- Passes the clamping force of a shaft nut from a resolver's rotor to a ball bearing's inner ring.
- Datum: the bearing's rear face. The resolver's rotor begins 2.5 mm behind it.
- Shaft here: 9.515 mm. Its 12 mm bearing seat ends 0.5 mm inside the ring.
- Inner ring: 12 mm bore, 18.4 mm outside. The outer ring stands still and must not be touched.
- Resolver rotor hub: 9.525 mm bore, 13 mm outside, edges chamfered 0.2 mm.
- Clamping force about 4 kN; the shaft turns at up to 7,000 rpm.
- 10,000 a year.

Only a stiff, flat ring is asked for: C45, turned from bar, parted off and faced parallel on its second side. A wedge-shaped spacer would bend the thin shaft tail when the nut is tightened, and the resolver would run out.

- Length is 2.5 mm, set by the two faces.
- The outside is 17 mm. That covers most of the inner ring's face and stays 0.7 mm a side inside its edge, away from the outer ring.
- The bore of 9.6 mm slides over the shaft with 0.085 mm of play. The spacer centres nothing, so it needs no closer fit.
- The smallest contact is on the resolver's hub, about 43 mm² inside the chamfers: 4,000 / 43 = 93 MPa, well within C45.
- The 0.3 mm chamfers keep burrs off both faces.

The part in CadQuery (millimetres):

```python
"""Bearing spacer."""

import cadquery as cq

REAR_BEARING_AT = 180
RESOLVER_AT = 192.5
REAR_BEARING = (12, 32, 10, 18.4)  # 6201
STEP_CHAMFER = 0.3
SPACER_BORE, SPACER_D = 9.6, 17  # leads the resolver nut's force to the rear inner ring
SPACER_L = RESOLVER_AT - REAR_BEARING_AT - REAR_BEARING[2]

result = (
    cq.Workplane("XY")
    .circle(SPACER_D / 2)
    .circle(SPACER_BORE / 2)
    .extrude(SPACER_L)
    .faces("|Z")
    .edges()
    .chamfer(STEP_CHAMFER)
)
```
